Two of these supports hold a small glow engine above the aluminium floor of a model kart, one on each side of the crankcase. The engine's lug lies 22 mm above the floor and has two 3.4 mm holes, 11 mm apart. The floor, 2 mm thick, has matching slots directly below. M3 screws enter from both sides, reaching 6.1 mm past the lug and 5.6 mm past the floor. Measured from the midpoint between the holes, the crankcase wall passes 5 mm to one side, and a flange begins 10.2 mm along the line of the holes. The cylinder's axis is 5 mm along that line, toward the flange. At 28,000 rpm the piston's shake is estimated at 200 N, half of it on each support. It gets warm and oily. The yearly need is 6,000.

Each support carries about 100 N of rapidly reversing load, and should pass heat into the floor. The cylinder's axis is only 0.5 mm from one hole along their line, so the screw there takes about 95 N and the other 5 N. A solid aluminium block does both. It is 6061-T6 flat bar of 22 x 8 mm, sawn to 20 mm, so the bar itself sets the engine's height.

The 8 mm width leaves 2.5 mm beside each M3 thread and 1 mm to the crankcase. The 20 mm length leaves 4.5 mm of stock from each hole's centre to the end, and stops just short of the flange.

Each edge gets two M3 threads 8 mm deep, more than either screw reaches. With the drill's run-out each hole is 10.25 mm deep, so opposite holes stay 1.5 mm apart and no screw can meet another. Tumbling takes off the saw burrs, which would otherwise tilt the engine.

CAD program (OpenSCAD, mm):

```openscad
// Engine block.

$fn = 96;

TAP_DRILL = [[2, 1.6], [3, 2.5]];
LUG_HOLE = [5.5, 18];
BLOCK = [20, 8, 22];
eps = 0.01;

// A tapped hole, up from the origin, that ends in the drill's point.
module tapped(d, depth) {
    drill = lookup(d, TAP_DRILL);
    end = depth + 1.5;
    tip = end + 0.3 * drill;
    rotate_extrude()
        polygon([
            [0, -eps],
            [d / 2, -eps],
            [d / 2, depth],
            [drill / 2, depth],
            [drill / 2, end],
            [0.01 / 2, tip],
            [0, tip],
        ]);
}

module block_taps() {
    for (x = [LUG_HOLE[0], -LUG_HOLE[0]])
        translate([x, 0, -BLOCK[2] / 2])
            tapped(3, 8);
}

module block() {
    difference() {
        cube(BLOCK, center = true);
        block_taps();
        mirror([0, 0, 1]) block_taps();
    }
}

block();
```
